- Job: carry a sprung castor under a rear corner of a reach truck, and add as much ballast there as fits.
- Datum: the castor's swivel axis, at its mounting face; x forward, y outward, z up.
- Castor: top plate 140 along x by 175 along y, 10 thick; four M12 x 35 screws from below at x ±52.5, y ±70; centring pilot 24.7 across and 20 high. Up to six 2 mm shims lie between, held by a screw whose head, 10 across and 6 high, stands up at x 58.
- The truck's skirt: inside radius 113 round the axis, then straight forward at y 113, and inward at 18 degrees to the crosswise direction; from y -64 inward it bows, with an inside radius of 1088.
- A lower slab, to be welded on: inner edge at y -155 behind the axis and -190 ahead of it, front edge at x 265.
- Deck underside at z 88.
- Load: up to 21.5 kN upward through the castor.
- Indoors; 300 a year.

Weight and a firm seat are both wanted, so this is one thick block: 80 mm S235 plate, flame-cut, then bevelled, drilled and tapped. It leaves 8 mm under the deck and weighs about 69 kg.

The outline keeps 4 mm off the skirt and follows the lower slab's inner and front edges. The weld runs along those flush edges, so no bead lies on the castor's seat.

The castor's load lifts this slab off the lower one, so that weld carries it: the 21.5 kN act well aside from the seam, and pull with about 160 N/mm at the front edge's outer end. Square edges would give the weld no groove, so the lower inner and front edges have a bevel of 8 mm at 45 degrees; filled flush, it leaves a throat of at least 5 mm, and 32 MPa in it.

The four M12 holes are threaded 28 deep. With all shims in, a screw engages 35 - 10 - 12 = 13 mm; with none, 25 mm. The same screws serve throughout.

A 25 mm hole, 22 deep, takes the pilot. A second hole, 11 across and 8 deep, clears the shim screw's head and stops the castor's plate from being fitted turned. The upward load presses plate on slab and leaves the threads alone.

The model, in build123d:

```python
"""Near corner slab, drawn upside down: x points forward, y outward and z down. The castor's seat is the face at z 80, and its swivel axis stands at x 214.9, y 500."""

import math
from functools import cache
from build123d import *

PITCH = {4: 0.7, 5: 0.8, 6: 1, 8: 1.25, 10: 1.5, 12: 1.75, 16: 2, 20: 2.5}
TAIL = 10
HALF_W = 625
PLATE = 12
CORNER_R, BOW_R, BOW_Y, BOW_ANGLE = 125, 1100, 274, 18
BELLY_HOLE = 384
SLAB_T, SLAB_FRONT, SLAB_STEP = 80, 480, 210  # two slabs, one on the other, fill each rear corner of the base
SLAB_INNER = [(345, 310), (120, 10)]  # their inner edge behind and ahead of the step: near, far
SLAB_LAND = 8  # the far side's slabs keep this far from the hole round the drive wheel; this slab doesn't reach it
SLAB_BEVEL = 8  # at 45 degrees, the groove for the weld to the lower slab
BULK_X = 520
SEAM_X = 1040
CORNER_X = TAIL + (HALF_W - BOW_Y) * math.tan(math.radians(BOW_ANGLE))
CORNER_HALF_ANGLE = (90 - BOW_ANGLE) / 2
CASTOR_X, CASTOR_Y = CORNER_X + CORNER_R * math.tan(math.radians(CORNER_HALF_ANGLE)), HALF_W - CORNER_R
CASTOR_BOLTS = (52.5, 70)
CASTOR_PILOT = 25
CASTOR_PILOT_L = 20
SHIM_SCREW_X = 58
SHIM_SCREW_SINK = (11, 8)
DRIVE_X = 210
UP = (0, 0, 1)
FORE = (1, 0, 0)
FAR = (0, 1, 0)
SIDES = (-1, 1)  # near, far
BASE = (Align.CENTER, Align.CENTER, Align.MIN)
CUT = Mode.SUBTRACT


def outline(*corners):
    """A polygon; a corner (x, y, r) is rounded with r."""
    with BuildSketch() as shape:
        Polygon(*[c[:2] for c in corners], align=None)
        for c in corners:
            if len(c) > 2:
                fillet(shape.vertices().sort_by_distance((c[0], c[1], 0))[0], c[2])
    return shape.sketch


def inset(path, d):
    """The path that runs d to the right of this one."""
    ways = [(Vector(b[:2]) - Vector(a[:2])).normalized() for a, b in zip(path, path[1:])]
    out = []
    for corner, a, b in zip(path, [ways[0], *ways], [*ways, ways[-1]]):
        p = Vector(corner[:2]) + Vector(a.Y + b.Y, -a.X - b.X) * (d / (1 + a.dot(b)))
        out.append((p.X, p.Y, *[r + d * math.copysign(1, a.cross(b).Z) for r in corner[2:]]))
    return out


def mirrored(half):
    """Corners of the near half, followed by those of the far half."""
    return [*half, *[(c[0], -c[1], *c[2:]) for c in reversed(half)]]


def four(dx, dy, centre=(0, 0)):
    return [(centre[0] + i * dx, centre[1] + j * dy) for i in SIDES for j in SIDES]


def aim(at, way, x=None):
    """A place whose z axis points along way."""
    return Location(Plane(origin=at, z_dir=way, x_dir=x or (FAR if abs(way[0]) > 0.9 else FORE)))


def holes(d, *centres):
    with Locations(*centres):
        Circle(d / 2, mode=CUT)


def rod(d, z0, z1, *places, mode=Mode.ADD):
    """Cylinders from z0 to z1 at each place: a point or a Location."""
    with Locations(*(places or [(0, 0)])), Locations((0, 0, z0)):
        Cylinder(d / 2, z1 - z0, align=BASE, mode=mode)


def drilled(d, depth, *places):
    """Blind holes with the drill's point, down from each place."""
    point = d / 2 / math.tan(math.radians(59))
    with Locations(*places), Locations(Location((0, 0, -depth), (180, 0, 0))):
        Cone(d / 2, 0, point, align=BASE, mode=CUT)
    rod(d, -depth, 0, *places, mode=CUT)


def tapped(d, depth, *places, pitch=None):
    """Blind tapped holes, drilled three pitches deeper than the thread."""
    pitch = pitch or PITCH[d]
    drilled(d - pitch, depth + 3 * pitch, *places)
    rod(d, -depth, 0, *places, mode=CUT)


SKIRT_LINE = mirrored([(SEAM_X, -HALF_W), (CORNER_X, -HALF_W, CORNER_R), (TAIL, -BOW_Y, BOW_R)])


def slab_plan(inner):
    rear, front = inner
    with BuildSketch() as plan:
        add(outline(*inset(mirrored([(BULK_X, -HALF_W), *SKIRT_LINE[1:3]]), PLATE + 4)))
        add(outline((0, rear), (SLAB_STEP, rear, 15), (SLAB_STEP, front, 15), (SLAB_FRONT, front, 15), (SLAB_FRONT, HALF_W), (0, HALF_W)), mode=Mode.INTERSECT)
        holes(BELLY_HOLE + 2 * SLAB_LAND, (DRIVE_X, 0))
    return plan.sketch


def corner_slab(inner, way):
    """Carries the castor, over the room that it swivels in. It is welded to the lower slab along their flush edges, so that the castor's seat stays free of beads."""
    seat = aim((CASTOR_X, CASTOR_Y, SLAB_T if way == UP else 0), way)
    with BuildPart() as slab:
        extrude(slab_plan(inner), SLAB_T)
        rim = slab.edges().group_by(Axis.Z)[-1 if way == UP else 0]  # round the seat's face
        chamfer([e for e in rim if (e @ 0.5).Y < inner[0] + 1 or (e @ 0.5).X > SLAB_FRONT - 1], SLAB_BEVEL)  # inner and front edges only
        tapped(12, 28, *[seat * Pos(p) for p in four(*CASTOR_BOLTS)])
        drilled(CASTOR_PILOT, CASTOR_PILOT_L + 2, seat)
        drilled(*SHIM_SCREW_SINK, seat * Pos(SHIM_SCREW_X, 0))
    return slab.part


@cache
def make_near_corner_slab():
    return corner_slab(SLAB_INNER[0], UP)


result = make_near_corner_slab()
```
